This block ties together the undriven end of a screw slide: measured from its centre and from the face toward the carriage, it takes two 10 mm rods at ±20 mm, each drawn in from outside by an M4 countersunk screw, a 4 × 13 × 5 mm bearing on the centre that must be free to slide 1 mm, and two 6 mm rubber bumpers at ±33.5 mm that sit 3 mm deep. It is held against a flat member 15 mm behind the centre, which has M5 threads at ±33 mm and holes for 3 mm dowels at ±26 mm, all 7 mm from the carriage face; a steel tongue, 6 mm wide and lying 12.3 to 13.8 mm behind the centre, runs 7.5 mm past that face to meet a 5 mm switch. The carriage can press on the bumpers with about 230 N, the rig works in a laboratory, and two blocks are needed a year.

Everything here depends on hole positions, so the block is milled from 6061-T6, with rod seats and dowel holes reamed, and then anodised. The bearing seat, rod seats and dowel holes are plugged for the anodising: a coat 0.01 mm thick would narrow them by about 0.01 mm, which is all the play that the bearing has to slide in.

The thickness of 14 mm is the sum of an 11 mm rod seat and a 3 mm floor. The floor takes the countersink of the M4 screw, about 2.2 mm deep, so the heads end flush. The block is 80 mm wide and 30 mm deep.

The bearing seat is 13.01 mm in diameter and 6 mm deep for a 5 mm ring, which gives the 1 mm of slide. A 10 mm hole behind it clears the journal.

The M5 holes go right through from the front, with recesses 7 mm deep for the heads.

In the back a way 12 mm wide, 11 mm long and 4 mm deep lets the tongue in. At the end of travel the tongue still has 3.5 mm ahead of it and 1.3 mm beneath. The way's 2.6 mm corner radii suit a 5 mm cutter.

The part in build123d (millimetres):

```python
"""Tail block."""

import math
from dataclasses import dataclass
from build123d import *

PITCH = {2: 0.4, 2.5: 0.45, 3: 0.5, 4: 0.7, 5: 0.8, 6: 1, 8: 1.25}  # ISO 261, coarse
TAP_DRILL = {2: 1.6, 2.5: 2.05, 3: 2.5, 4: 3.3, 5: 4.2, 6: 5, 8: 6.8}
CLEAR = {2: 2.4, 2.5: 2.9, 3: 3.4, 4: 4.5, 5: 5.5, 6: 6.6, 8: 9}  # ISO 273, medium
COUNTERBORE = {3: 6.2, 4: 8, 5: 10, 6: 11}
FLAT_HEAD = 2.24  # ISO 10642, in diameters
DRILL_POINT = 118
LEAD_IN = 0.3
DOWEL_PRESS = 0.01
RING_PLAY = 0.01
SLIDE_W, BLOCK_D, BLOCK_R = 80, 30, 0.8
TAIL_BLOCK_T = 14
BLOCK_BOLT_X, BLOCK_BOLT_EDGE, BOLT_SEAT = 33, 7, 7
BLOCK_DOWEL_X, BLOCK_DOWEL_D, BLOCK_DOWEL_L = 26, 3, 8
ROD_D, ROD_X = 10, 20
ROD_SEAT = 11
ROD_PLAY = 0.02
ROD_SCREW = 4
BUMPER_X = 33.5
BUMPER_D = 6
BUMPER_IN = 3
TONGUE_WAY_W, TONGUE_WAY_L, TONGUE_WAY_DEEP, TONGUE_WAY_R = 12, 11, 4, 2.6
FLOAT_D = 13
FLOAT_W = 5
FLOAT_RELIEF_D = 10
FLOAT_ROOM = 1  # the outer ring slides in its seat as the screw grows
WAYS = {"+X": (1, 0, 0), "-X": (-1, 0, 0), "+Y": (0, 1, 0), "-Y": (0, -1, 0), "+Z": (0, 0, 1), "-Z": (0, 0, -1)}


@dataclass
class Holes:
    """Like holes in the face that looks toward "up". kind: drill, flat (flat-bottomed), tap, ream or bore."""
    name: str
    kind: str
    d: float
    depth: float
    up: str
    at: list
    through: bool = False
    head: tuple = None  # counterbore: diameter, depth
    sink: float = 0  # 90 degree countersink: diameter
    lead: float = LEAD_IN
    fine: float = 0  # pitch of a fine thread
    flat_floor: bool = False  # under a blind thread, where a drill's point has no room

    @property
    def pitch(self):
        return self.fine or PITCH[self.d]

    @property
    def core(self):
        """The tapping drill."""
        return self.d - self.fine if self.fine else TAP_DRILL[self.d]

    @property
    def drilled(self):
        """The depth of the full drill diameter."""
        return self.depth + 2 * self.pitch if self.kind == "tap" and not self.through else self.depth

    @property
    def mouth(self):
        return self.sink or (self.head[0] if self.head else self.d) + 2 * self.lead


def point_length(d):
    return d / 2 / math.tan(math.radians(DRILL_POINT / 2))


def section(points):
    """A half section (r, z) to revolve about Z."""
    points = [p for k, p in enumerate(points) if math.dist(p, points[k - 1]) > 1e-6]
    return Face(Wire.make_polygon([(r, 0, z) for r, z in points]))


def facing(point, way):
    """At a point, with z toward a named way."""
    return Location(Plane(origin=point, z_dir=WAYS[way]))


def drill(*groups):
    """Cuts groups of holes in the piece that is being built."""
    for h in groups:
        r = h.d / 2
        wide = h.head[0] / 2 if h.head else r
        side = [(0, 0), (h.mouth / 2, 0), (wide, wide - h.mouth / 2)]
        if h.head:
            side += [(wide, -h.head[1]), (r, -h.head[1])]
        side.append((r, -h.depth))
        if h.through or h.kind not in ("tap", "drill"):
            side.append((0, -h.depth))
        else:
            core = h.core if h.kind == "tap" else h.d
            side += [(core / 2, -h.depth), (core / 2, -h.drilled), (0, -h.drilled - (0 if h.flat_floor else point_length(core)))]
        cutter = Solid.revolve(section(side), 360, Axis.Z)
        add([cutter.moved(facing(p, h.up)) for p in h.at], mode=Mode.SUBTRACT)


def rect(length, width, r, x=0, y=0):
    """The corners (x, y, radius) of a rectangle."""
    return [(x + i * length / 2, y + j * width / 2, r) for i, j in ((-1, -1), (1, -1), (1, 1), (-1, 1))]


def outline(corners, plane=Plane.XY):
    """A sketch from corners (x, y, radius)."""
    with BuildSketch() as sketch:
        Polygon(*[c[:2] for c in corners], align=None)
        for x, y, r in corners:
            if r:
                fillet(sketch.vertices().sort_by_distance((x, y, 0))[0], r)
    return plane * sketch.sketch


def pair(x, y, z):
    return [(-x, y, z), (x, y, z)]


def upright(y):
    """The plane of x and z at y; it looks to the front."""
    return Plane.XZ.offset(-y)


BACK = BLOCK_D / 2
TONGUE_WAY = rect(TONGUE_WAY_W, 2 * TONGUE_WAY_L, TONGUE_WAY_R)


def block_outline(thickness):
    return rect(SLIDE_W, thickness, BLOCK_R, 0, thickness / 2)


def block_holes(thickness):
    row = thickness - BLOCK_BOLT_EDGE
    return [
        Holes("Bolt holes", "drill", CLEAR[5], BLOCK_D, "-Y", pair(BLOCK_BOLT_X, -BACK, row), True, (COUNTERBORE[5], BOLT_SEAT)),
        Holes("Dowel holes", "ream", BLOCK_DOWEL_D - DOWEL_PRESS, BLOCK_DOWEL_L / 2, "+Y", pair(BLOCK_DOWEL_X, BACK, row)),
        Holes("Rod seats", "ream", ROD_D + ROD_PLAY, ROD_SEAT, "-Z", pair(ROD_X, 0, 0), lead=0.5),
        Holes("Bumper holes", "flat", BUMPER_D, BUMPER_IN, "-Z", pair(BUMPER_X, 0, 0))]


TAIL_BLOCK_HOLES = block_holes(TAIL_BLOCK_T) + [
    Holes("Rod screws", "drill", CLEAR[ROD_SCREW], TAIL_BLOCK_T - ROD_SEAT, "+Z", pair(ROD_X, 0, TAIL_BLOCK_T), True, sink=FLAT_HEAD * ROD_SCREW),
    Holes("Journal relief", "drill", FLOAT_RELIEF_D, TAIL_BLOCK_T, "+Z", [(0, 0, TAIL_BLOCK_T)], True),
    Holes("Bearing seat", "bore", FLOAT_D + RING_PLAY, FLOAT_W + FLOAT_ROOM, "-Z", [(0, 0, 0)])]
thickness = TAIL_BLOCK_T
holes = TAIL_BLOCK_HOLES

with BuildPart() as part:
    extrude(outline(block_outline(thickness), upright(BACK)), BLOCK_D)
    extrude(outline(TONGUE_WAY, upright(BACK)), TONGUE_WAY_DEEP, mode=Mode.SUBTRACT)
    drill(*holes)

result = part.part
```
